Six members run forward from a ride's main ring to a small front window frame. Visitors hang on them and sooner or later bend one. It must then be replaced at the show, without welding and without taking the others off. 36 a year.

Datum: the line between two welded stubs that face each other, with ends cut square and 677.8 mm apart. The stubs are 41.3 mm outside. From each, a steel sleeve of 37.8 mm outside reaches 60 mm into your member. An 8 mm spring pin, 30 mm behind the stub's end, holds the sleeve in its stub. With the pin driven out, the sleeve can be pushed back wholly into its stub. The pin must go back in afterwards, since nothing else stops the sleeve from sliding out of the stub. Each sleeve has a cross hole for an M8 screw, 25 mm beyond the stub's end. The two holes are parallel. One of the six members also carries a radio receiver, on a steel lug welded to it with its middle 465 mm from the node at the main ring.

The nodes behind the stubs are 1,143 mm apart, and the stubs are 240 and 225 mm long. Take 1,000 N across the middle of that span.

To come out sideways, the member may have nothing that reaches past the stubs' ends. So it is a plain tube, sawn square to 675.8 mm, and the sleeves do the joining. The spare for the member with the radio needs its lug welded on before it goes to a show.

Tube of 41.3 × 1.6 continues the stubs' outline. Its bore of 38.1 mm slides over the 37.8 mm sleeves. That leaves only 0.3 mm, so the tube must be bought without an inner weld bead. A 9 mm hole through both walls, 24 mm from each end, takes the M8 screw. Both are drilled in the same direction.

A tube exactly as long as the gap would have no clearance to go in sideways between stubs that stay put. So this one is 2 mm shorter, which leaves 1 mm at each end. With the holes 24 mm from its ends, they are 627.8 mm apart and meet those of the sleeves.

With simply supported nodes, 1,000 N at the middle gives 1,000 × 1.143 / 4 = 286 N m. Over a modulus of 1,904 mm³ that is 150 MPa, against 235 for S235. The holes lie at most 265 mm from a node, where the moment is under half of that.

CAD program (FreeCAD, mm):

```python
"""Strut."""

import math
import FreeCAD as App
import Part
from FreeCAD import Vector

INCH = 25.4
CLEAR = {3: 3.4, 4: 4.5, 5: 5.5, 6: 6.6, 8: 9, 10: 11}  # clearance holes
TUBE = (1.625 * INCH, 1.6)  # outside, wall
TUBE_R = TUBE[0] / 2
RING, WINDOW = 950, 300  # sides of the main ring and the window frame, both hexagons
NOSE = 940
STRUT_SPAN = math.hypot(RING - WINDOW, NOSE)
RING_STUB, WINDOW_STUB = 240, 225
END_GAP = 1  # to each stub, so that the tube goes in sideways
STRUT = STRUT_SPAN - RING_STUB - WINDOW_STUB - 2 * END_GAP
SPLICE_BOLT = 25 - END_GAP  # from each end of the tube; the sleeves' holes are 25 from the stubs
X = Vector(1, 0, 0)


def across(d, z):
    """A drill of diameter d through both walls at height z."""
    return Part.makeCylinder(d / 2, 4 * TUBE_R, Vector(-2 * TUBE_R, 0, z), X)


STRUT_HOLES = [across(CLEAR[8], SPLICE_BOLT), across(CLEAR[8], STRUT - SPLICE_BOLT)]

outside = Part.makeCylinder(TUBE_R, STRUT)
bore = Part.makeCylinder(TUBE_R - TUBE[1], STRUT)
tube = outside.cut(bore)
for hole in STRUT_HOLES:
    tube = tube.cut(hole)

result = tube
Part.show(result)
```
